Please design the crank that turns a pallet shuttle's lift shaft into a 40 mm deck stroke. Volume is 400 a year.

Set the datum at the outer face of the shaft's bearing. The shaft is 35 mm thick to k5, projects 30 mm and has an M8 thread 20 mm deep in its end. It carries a 10 × 8 × 25 mm key on the side opposite the throw. The bearing's inner ring measures 46 mm outside, and only that ring may be touched.

A KR 32 cam follower mounts at 63 mm from the datum, 20 mm off the shaft's axis. Its stud is 12 mm thick and 25 mm long, with an M12 × 1.5 thread on the last 13 mm. The follower's middle runs 8 mm beyond its mounting face and carries up to 5.5 kN.

The joint must have no play, yet mechanics must be able to remove the crank without heat.

A 20 mm throw is small enough for shaft and follower to share one round body, so there is no separate arm. I turn it from 60 mm 42CrMo4, 63 mm long.

The shaft enters a 30 mm deep socket until its end meets the floor. An M6 bore on the k5 shaft removes play, as it comes out between 6 and 33 µm tight; a key sets the angle and carries 5.5 kN × 20 mm = 110 N m. The keyway is slotted into a 12 mm cross hole, because a blind socket gives the tool no other way out.

A central M8 screw of class 12.9 draws the crank on, its head sunk in an 18 mm counterbore. It can pull 29 kN, and the tightest fit takes about 22 kN. The hole it passes is threaded M12, so a larger screw can push against the shaft's end and jack the crank off. The M8 screw's 13 mm head would crush the edge of that thread, so a hardened washer, 17 mm wide and 4 mm thick, goes under it.

The inner end tapers to 45 mm and touches only the bearing's inner ring. The follower's plain shank sits in a reamed 12 mm seat, which keeps bending off its thread.

The part in FreeCAD (millimetres):

```python
"""Crank. The keyway lies opposite the follower, and runs out into a cross hole. The shank of the KR 32's stud bears in a seat of 12 H7, ahead of its thread."""

import FreeCAD as App
import Part
from FreeCAD import Vector

PITCH = {3: 0.5, 4: 0.7, 5: 0.8, 6: 1, 8: 1.25, 10: 1.5, 12: 1.5}  # M12 is fine: the cam follower's stud
CRANK_KEY = (10, 8, 5)  # w, h, depth: DIN 6885 A
THROW = 20
LIFT_D = 35
CRANK_D = 60
CRANK_L = 63
CRANK_NOSE = (45, 7)
CRANK_BORE = 30
CRANK_HEAD = (18, 13)
JACK_D = 12
RUN_OUT = 12
RUN_OUT_Z = CRANK_BORE - RUN_OUT / 2
STUD_D = 12
STUD_L = 25


def drilled(shape, place, d, depth, axis=Vector(0, 0, 1)):
    """A hole that goes in from place, against axis."""
    return shape.cut(Part.makeCylinder(d / 2, depth, place - axis * depth, axis))


def tapped(shape, place, d, depth):
    """A blind thread, with its core hole three pitches deeper."""
    shape = drilled(shape, place, d, depth)
    return drilled(shape, place, d - PITCH[d], depth + 3 * PITCH[d])


def block(x0, x1, y0, y1, z0, z1):
    return Part.makeBox(x1 - x0, y1 - y0, z1 - z0, Vector(x0, y0, z0))


def section(points):
    """Half the section of a turned piece: (radius, z) corners."""
    corners = [Vector(r, 0, z) for r, z in points]
    return Part.Face(Part.makePolygon(corners + corners[:1]))


def keyway(shape, key, d, z0, z1):
    w, h, depth = key
    return shape.cut(block(0, d / 2 + h - depth + 0.3, -w / 2 - 0.01, w / 2 + 0.01, z0, z1))


def crank_outline():
    bore_r, r, (nose, nose_l), (head, head_l) = LIFT_D / 2, CRANK_D / 2, CRANK_NOSE, CRANK_HEAD
    return [(bore_r + 0.8, 0), (nose / 2, 0), (r - 1, nose_l), (r, nose_l + 1), (r, CRANK_L - 0.5), (r - 0.5, CRANK_L), (head / 2, CRANK_L), (head / 2, CRANK_L - head_l),
            (JACK_D / 2, CRANK_L - head_l), (JACK_D / 2, CRANK_BORE), (bore_r, CRANK_BORE), (bore_r, 0.8)]


part = section(crank_outline()).revolve(Vector(0, 0, 0), Vector(0, 0, 1), 360)
part = drilled(part, Vector(CRANK_D / 2, 0, RUN_OUT_Z), RUN_OUT, CRANK_D / 2, Vector(1, 0, 0))
part = keyway(part, CRANK_KEY, LIFT_D, 0, RUN_OUT_Z)
part = tapped(part, Vector(-THROW, 0, CRANK_L), STUD_D, STUD_L + 1)

result = part
Part.show(result)
```
